- The part passes a locknut's clamping force to the inner ring of the last bearing on a keg gripper's spindle.
- Datum: the rear face of that inner ring, which is 20 bore and 25 outside. A rubber seal starts just outside the ring.
- Spindle: 20.01 journal, with a thread relief from 7 to 9 behind the datum, then M20 x 1.
- A fixed flange surrounds the spindle. Its bore is 26 and its rear face lies 10 behind the datum.
- The locknut is 32 across, so it can't enter the flange. It turns with the spindle and must not rub.
- Clamping force: allow 5 kN. Motion: half turns at 60 degrees/s.
- Quantity: 20 a year.

A plain ring, turned from steel tube in S235, is enough here, since the load is pure compression.

Length settles the nut's place. At 11 mm the nut stands 1 mm behind the fixed flange and turns freely. The ring also bridges the thread relief, so the nut sits wholly on thread.

The bore is 20.1, which slides over both journal and thread. The outside is 24.5: smaller than the inner ring, so it stays off the seal, and 0.75 clear of the flange's bore all round.

With 0.3 chamfers on all edges, the end faces keep about 112 mm². At 5 kN that is 45 MPa, far below yield.

CAD program (CadQuery, mm):

```python
"""Nut spacer."""

import cadquery as cq

BEARING_BORE = 20
INNER_RING = 25
NUT_SPACER_LENGTH = 11


def ring_section(bore, outside, length, edge=0.3):
    r, R = bore / 2, outside / 2
    return [(r + edge, 0), (R - edge, 0), (R, edge), (R, length - edge), (R - edge, length), (r + edge, length), (r, length - edge), (r, edge)]


NUT_SPACER = (BEARING_BORE + 0.1, INNER_RING - 0.5, NUT_SPACER_LENGTH)


def spacer(bore, outside, length):
    return (
        cq.Workplane("XZ")
        .polyline(ring_section(bore, outside, length))
        .close()
        .revolve(360, (0, 0, 0), (0, 1, 0))
    )


result = spacer(*NUT_SPACER)
```
